Under the frame of our toy quadcopter hangs a battery that the owner changes with bare fingers. Design what holds it.

Datum: the frame's flat underside, at the craft's centre, x toward the tail. The cell is 42 x 21 x 7 mm, 10 g, and lies from x = -23 to 19 with its underside 11.1 mm down. It goes in and out at the tail. A 4 mm foam pad at its front end is to be squeezed by 1.2 mm; another above presses it down.

The frame offers 1.7 mm holes, right through its 0.9 mm plate, at (±3.6, ±14.5), and pilots for 1.4 mm screws at (0, ±16.5). Its diagonal ribs hang up to 3.3 mm. Screws at (±10.5, ±15.5) must stay reachable from below. The floor is 23.6 mm down; keep 5 mm clear of it. Landings reach ten times gravity, so 1 N from the cell. Yearly need: 100,000.

A tray with its own spring catch needs no loose parts, so I mould it in ABS, tough enough to flex at every swap. The bay is 21.8 mm wide and starts at x = -25.8, which leaves the front pad 2.8 mm. Its side walls flare at the tail to guide the cell.

The catch is a tongue in the floor, 1.7 mm thick, tapering from 12 to 6 mm wide, with a 1.8 mm barb behind the cell. It opens with about 4 N on a tab 24 mm from the root: 96 N mm over 5.8 mm³ is 17 MPa, well inside ABS. The cell rides in over the barb's ramp.

Only a 12 mm wide cheek on each side reaches the frame. That clears the diagonal ribs and leaves the neighbouring screws open to a driver. Four pegs locate it and two screws hold it. Elsewhere the sides are mostly 3 mm curbs, and slots in the floor let air at the cell.

The model, in build123d:

```python
"""Cradle. Here z = 0 is the floor that the craft stands on, and the frame's underside is at z = 23.6."""

import math
from build123d import *

WALL = 1
DRAFT = 1
ROOT_ROUND = 0.4
CLEAR_D = 1.6
PLATE_Z = 23.6
PLATE_Y = 37.6
POST_X = 17.5
POST_Y = 16.5
POSTS = [(POST_X, 0), (0, POST_Y), (-POST_X, 0), (0, -POST_Y)]
CELL_X = -2
CELL_LENGTH = 42
CELL_W = 21
CELL_Z = 12.5
CELL_PLAY = 0.4
CELL_FRONT = CELL_X - CELL_LENGTH / 2
CELL_END = CELL_X + CELL_LENGTH / 2
FOAM = (12, 5, 4)
FOAM_SQUEEZE = 1.2
BAY_FRONT = CELL_FRONT - FOAM[2] + FOAM_SQUEEZE
CRADLE_CURB, CRADLE_FRONT_H, CRADLE_EAR, CRADLE_FLARE, FLARE_ANGLE = 3, 6, 11, 1.5, 30
CRADLE_SLOT, CRADLE_SLOT_X = (6, 16), (-20.5, -12.5)
PEG_D, PEG_X, PEG_Y, PEG_H = 1.5, 3.6, 14.5, 1
CATCH_ROOT_W, CATCH_W, CATCH_T, CATCH_LENGTH, CATCH_BAR, CATCH_WINDOW = 12, 6, 1.7, 18, 6.5, 16
CATCH_BARB, CATCH_CREST, CATCH_RAMP, CATCH_TAB = 1.8, 1, 3.5, 1.5
CATCH_TIP = CELL_END + CATCH_CREST + CATCH_RAMP + CATCH_TAB
BASE = (Align.CENTER, Align.CENTER, Align.MIN)


def lean(height, angle=DRAFT):
    return height * math.tan(math.radians(angle))


def level(z):
    return Plane.XY.offset(z)


def bay_outline(wall, rear):
    """The bay seen from above, grown by wall; it flares behind the cell."""
    half, flare = CELL_W / 2 + CELL_PLAY + wall, lean(rear - CELL_END, FLARE_ANGLE)
    corners = [(BAY_FRONT - wall, half), (CELL_END - lean(wall, FLARE_ANGLE / 2), half), (rear, half + flare + lean(lean(wall, FLARE_ANGLE / 2), FLARE_ANGLE))]
    with BuildSketch() as outline:
        Polygon(*[(x, -y) for x, y in corners], *corners[::-1], align=None)
        fillet(outline.vertices().group_by(Axis.X)[0], ROOT_ROUND + wall)
    return outline.sketch


def cradle_room():
    """The bay, open upward and to the rear."""
    with BuildPart() as room:
        extrude(level(CELL_Z) * bay_outline(0, CATCH_TIP + 1), amount=PLATE_Z - CELL_Z + 1, taper=-DRAFT)
    return room.part


def cradle_side(reach=0.0):
    """Seen from the side: the front wall, low curbs, and a high cheek in the middle."""
    floor, curb, half = CELL_Z - CATCH_T - reach, CELL_Z + CRADLE_CURB, CRADLE_EAR / 2 + 0.5
    front, rear, wall_top = BAY_FRONT - 2 * WALL - reach, CATCH_TIP + 1 + reach, CELL_Z + CRADLE_FRONT_H
    with BuildSketch(Plane.XZ) as side:
        Polygon((front, floor), (rear, floor), (rear, curb), (half + 4, curb), (half, PLATE_Z), (-half, PLATE_Z), (-half - 4, curb),
                (BAY_FRONT + 5, curb), (BAY_FRONT + 1, wall_top), (front, wall_top), align=None)
    return side.sketch


with BuildPart() as cradle:
    root = CELL_END - CATCH_LENGTH
    extrude(level(CELL_Z - WALL) * bay_outline(WALL, CELL_END + CRADLE_FLARE / lean(1, FLARE_ANGLE)), amount=PLATE_Z - CELL_Z + WALL, taper=-DRAFT)
    with BuildSketch(level(PLATE_Z)):
        RectangleRounded(CRADLE_EAR, PLATE_Y, 2)
    extrude(amount=-WALL)
    extrude(cradle_side(), amount=PLATE_Y, both=True, mode=Mode.INTERSECT)
    add(cradle_room(), mode=Mode.SUBTRACT)
    with BuildSketch():
        with Locations(*[(x, 0) for x in CRADLE_SLOT_X]):  # vents
            SlotOverall(CRADLE_SLOT[1], CRADLE_SLOT[0], rotation=90)
        with Locations((root, 0)):
            RectangleRounded(2 * CATCH_LENGTH, CATCH_WINDOW, 1, align=(Align.MIN, Align.CENTER))
        with Locations(*POSTS[1::2]):
            Circle(CLEAR_D / 2)
    extrude(amount=PLATE_Z, mode=Mode.SUBTRACT)
    # the catch: a thick, tapered tongue on a thick cross bar, in a window between two rails
    with BuildSketch(level(CELL_Z - CATCH_T)) as catch:
        with Locations((root, 0)):
            RectangleRounded(CATCH_BAR, CELL_W + 2 * (CELL_PLAY + WALL / 2), 1, align=(Align.MAX, Align.CENTER))
        edge = [(root, CATCH_ROOT_W / 2), (CELL_END, CATCH_W / 2), (CATCH_TIP, CATCH_W / 2)]
        Polygon(*[(x, -y) for x, y in edge], *edge[::-1], align=None)
        fillet([v for v in catch.vertices() if v.X > root - 0.1 and v.X != CELL_END and abs(v.Y) < CATCH_WINDOW / 2], 0.9)
    extrude(amount=CATCH_T)
    with BuildSketch(Plane.XZ):  # the cell rides over the barb, and a finger presses the tab down with about 4 N
        Polygon((CELL_END, CELL_Z), (CATCH_TIP - CATCH_TAB, CELL_Z), (CELL_END + CATCH_CREST, CELL_Z + CATCH_BARB), (CELL_END, CELL_Z + CATCH_BARB), align=None)
    extrude(amount=CATCH_W / 2, both=True)
    with Locations(level(PLATE_Z)):
        with GridLocations(2 * PEG_X, 2 * PEG_Y, 2, 2):
            Cone(PEG_D / 2, PEG_D / 2 - 0.1, PEG_H, align=BASE)

result = cradle.part
```
